The upper deck of a small drone carries the battery and closes the electronics bay. Measured from the craft's centre:

- Eight M3 screws, 12.75 mm to either side, at 53.6 and 26.2 mm forward and 26 and 65 mm aft.
- A 140 g battery lies on top, held by a strap 16 mm wide that passes under the plate, centred 12 mm aft. A 50 g knock pulls 69 N on it.
- An action camera's mount shares the front four screws.
- The flight camera tilts about a cross axis 49 mm forward and 11 mm below the underside. Its lens, 14 mm across and reaching 17 mm from the axis, must swing to 45° up.
- The battery lead, 7.2 mm thick, rises through the plate's level 65 mm aft, sloping aft.
- Screws supplied allow 2 mm of thickness.
- Outdoors; 2,000 a year.

This is a flat part with holes, so it is drilled and routed from 2 mm 7075 plate, chamfered 0.4 mm on its upper and lower edges and anodised.

The outline is 32 mm wide at most of the screws and narrows to 26.6 mm between them. The strap runs in the long waist. There it turns up round the plate's lower edges. Left sharp, they would fray it until it lets the battery go, so the lower edge is chamfered 0.4 mm too, all round. The front edge is cut back in the middle, so the lens can swing up past it, and a notch in the tail lets the battery lead rise.

Windows take out weight. The section across the three slots by the strap keeps 26.6 - 4.4 - 2 x 2.6 = 17 mm of metal. Treat the plate as a beam on the screws at 26.2 mm forward and 26 mm aft. The strap's 69 N then gives 69 x 38.2 x 14 / 52.2 = 707 N mm, and on 17 x 2 mm that is 62 MPa against a yield of 500. The margin is large, but the screws supplied fix the thickness.

The part in build123d (millimetres):

```python
"""Top plate. Beside the strap 17 mm of its width are left, which yield at a pull of 550 N: 400 times the pack's weight."""

import math
from build123d import *

PLATE_T = 2
EDGE_BREAK = 0.4
POST_X = 12.75
NOSE_Y, FRONT_Y, MID_Y, TAIL_Y = -53.6, -26.2, 26, 65
M3_CLEAR = 3.2


def path(corners, radius=0, closed=True):
    """Lines through the corners (x, y) or (x, y, radius), joined by tangent arcs."""
    points, turns = [Vector(c[0], c[1]) for c in corners], []
    for k, (corner, p) in enumerate(zip(corners, points)):
        r = corner[2] if len(corner) > 2 else radius
        a, b = (points[k - 1] - p).normalized(), (points[(k + 1) % len(points)] - p).normalized()
        half = math.radians(a.get_angle(b)) / 2
        if r == 0 or half > 1.57 or not closed and k in (0, len(points) - 1):
            turns.append((p, None, p))
        else:
            turns.append((p + a * (r / math.tan(half)), p + (a + b).normalized() * (r / math.sin(half) - r), p + b * (r / math.tan(half))))
    edges = []
    for k, (start, middle, end) in enumerate(turns):
        if middle is not None:
            edges.append(Edge.make_three_point_arc(start, middle, end))
        onward = turns[(k + 1) % len(turns)][0]
        if (closed or k < len(turns) - 1) and (onward - end).length > 1e-6:
            assert (onward - end).dot(points[(k + 1) % len(points)] - points[k]) > 0, f"radii overlap after {corners[k]}"
            edges.append(Edge.make_line(end, onward))
    return Wire(edges)


def outline(corners, radius=0):
    """The face inside a closed path; its normal is +z."""
    area = sum(a[0] * b[1] - b[0] * a[1] for a, b in zip(corners, [*corners[1:], corners[0]]))
    return Face(path(corners if area > 0 else corners[::-1], radius))


def band(corners, thickness, radius=0):
    """A strip of even thickness along an open path."""
    face = Face(path(corners, radius, closed=False).offset_2d(thickness / 2))
    return face if face.normal_at().Z > 0 else -face


def across_y(half):
    """A half outline and its mirror image across the y axis."""
    return [*half, *((-c[0], *c[1:]) for c in reversed(half))]


def pairs(*ys):
    return [(side * POST_X, y) for y in ys for side in (-1, 1)]


def slot(x, y0, y1, width):
    return outline([(x - width / 2, y0), (x + width / 2, y0), (x + width / 2, y1), (x - width / 2, y1)], min(width / 2, 1.5))


NOSE_EDGE = [(3.5, -50.5, 6), (8.3, -54.5), (10, -57), (14, -57), (16, -55), (16, -48.5), (13.3, -45.5), (13.3, -33), (16, -30.5), (16, -24.5)]


def top_outline():
    return outline(across_y([*NOSE_EDGE, (13.3, -21.5), (13.3, 20.5), (15.8, 23.5), (15.8, 28.5), (13.3, 31.5), (13.3, 52), (16, 55), (16, 66.3), (14, 68.3), (11, 68.3),
                             (7.8, 62.5, 4), (3.8, 59, 5)]), 1.5)


def battery_windows():
    """The slots that this plate shares with the rubber pad glued on it, under the battery."""
    chevron = band([(-5, 14.5), (0, 17.3), (5, 14.5)], 2.4, 4)
    clover = outline(across_y([(2, 32.5), (3.2, 36), (7.3, 36), (7.3, 40.5), (3.2, 40.5), (2, 44)]), 1.3)
    return [slot(0, -2, 11, 4.4), slot(-7, -5, 7.5, 2.6), slot(7, -5, 7.5, 2.6), chevron, clover]


def top_windows():
    return [*battery_windows(), slot(0, -20, -6.5, 4.4), slot(-5.2, -46.5, -28, 7.4), slot(5.2, -46.5, -28, 7.4)]


TOP_HOLES = {M3_CLEAR: pairs(NOSE_Y, FRONT_Y, MID_Y, TAIL_Y)}
shape = top_outline()
thickness = PLATE_T
windows = top_windows()
holes = TOP_HOLES
tapped = ()

with BuildPart() as plate:
    extrude(shape, thickness)
    chamfer(plate.faces().sort_by(Axis.Z)[-1].edges(), EDGE_BREAK)
    chamfer(plate.faces().sort_by(Axis.Z)[0].edges(), EDGE_BREAK)  # the battery strap turns up round this edge
    extrude(windows, thickness, mode=Mode.SUBTRACT)
    for d, places in [*holes.items(), (2, tapped)]:
        if places:
            with Locations(places):
                Hole(d / 2)

result = plate.part
```
